If the steering ever runs past its software limits, something solid has to catch it before the motor's cables are wound up. A steel arm turns with the wheel, 10 to 29 mm above a fixed plate. The plate has a through-threaded M10 hole, 19 mm deep, at each end of the travel, 145 mm from the steering axis. At the angle where the arm must stop, its flat side is 12.5 mm from the hole's centre.

The steering can push with 310 N m at its peak. Please design the piece that goes on each hole. It should be hit rarely, and be easy to change if it is ever bruised. We use 120 a year.

A plain round post suits this: it has no direction to be fitted in, and if it is bruised it can be turned to a fresh side. Its diameter is 25 mm, so the arm touches it at 12.5 mm from the hole's centre, give or take the 0.5 mm that the post can shift on its screw, or 0.2 degrees of steering. At 30 mm high it covers the arm's whole side.

The force is 310 / 0.145 = 2.1 kN. One M10 screw passes through an 11 mm bore and clamps the post to the plate. At about 25 kN of preload and a friction of 0.15, the joint holds 3.7 kN before it slips, so the screw isn't bent by a steady push.

The post is turned from free-cutting steel bar and parted off, and the seating face is faced afterwards so that it stands square. The top edge has a 1 mm chamfer.

The part in CadQuery (millimetres):

```python
"""Steering stop."""

import cadquery as cq

CLEAR = {3: 3.4, 4: 4.5, 5: 5.5, 6: 6.6, 8: 9, 10: 11, 12: 13.5}
STOP_D = 25
STOP_H = 30

result = (
    cq.Workplane("XY")
    .circle(STOP_D / 2)
    .circle(CLEAR[10] / 2)
    .extrude(STOP_H)
    .faces(">Z")
    .edges(cq.selectors.RadiusNthSelector(-1))
    .chamfer(1)
)
```
